The load arm of a stacker is a steel box, open on top over its swing gears. This part closes it and carries an emergency stop button.

Measured back from the arm's nose and down from its top edge:
- Side walls 10 thick, outer faces 90 from the centre line. Covers on them reach 93. The walls' top edges can be tapped.
- Nose wall 10 thick.
- Another plate lies on top from 445 back.
- Gear hub: 100 diameter, axis 95 back, top 29 down. Gear: 150 diameter, top 49 down.
- Button: 22 mm type for a 22.3 hole, panels up to 5, 47 deep from the panel's front. Its contacts are 20 x 38, its ring nut 29.
- A hard push on the button must not make the cover give.
- Removable for greasing.
- 60 a year.

The opening is flat, so a flat sheet closes it: 3 mm mild steel, laser-cut to 443 x 186. It lies flush with the side covers and stops 2 short of the next plate.

The button's place comes from what is underneath. Between the hub, which ends 45 from the nose, and the nose wall at 10 there is just room for it. Its hole is 30 from the nose on the centre line. With the wide side of the contacts towards the hub, they clear it by 5, and they end 5 above the gear.

Four 4.5 mm holes for M4 screws lie 85 from the centre line, over the middle of the 10 mm walls, at 50 and 410 from the nose. A 100 N push bends the sheet by about 0.2 mm between the walls. The corners are rounded to 6.

The part in CadQuery (millimetres):

```python
"""Arm top cover. x = 0 is the centre line; y grows toward the nose, which is at y = 1050; the underside, z = 0, lies on the walls' top edges."""

import cadquery as cq

ARM_HALF = 90
ARM_NOSE = 1050
SUMP_Y = 605
BRIDGE_Y = (515, SUMP_Y)
HEAD_BUTTON_Y = 1020
COVER_T = 3
TOP_COVER_SCREWS = [(x, y) for x in (-85, 85) for y in (640, 1000)]

y0 = BRIDGE_Y[1] + 2

result = (
    cq.Workplane("XY", origin=(0, (y0 + ARM_NOSE) / 2, 0))
    .rect(2 * (ARM_HALF + COVER_T), ARM_NOSE - y0)
    .extrude(COVER_T)
    .edges("|Z")
    .fillet(6)
    .faces(">Z")
    .workplane(origin=(0, 0, COVER_T))
    .pushPoints(TOP_COVER_SCREWS)
    .hole(4.5)
    .faces(">Z")
    .workplane(origin=(0, 0, COVER_T))
    .pushPoints([(0, HEAD_BUTTON_Y)])
    .hole(22.3)  # IEC 60947-5-1 panel hole
)
```
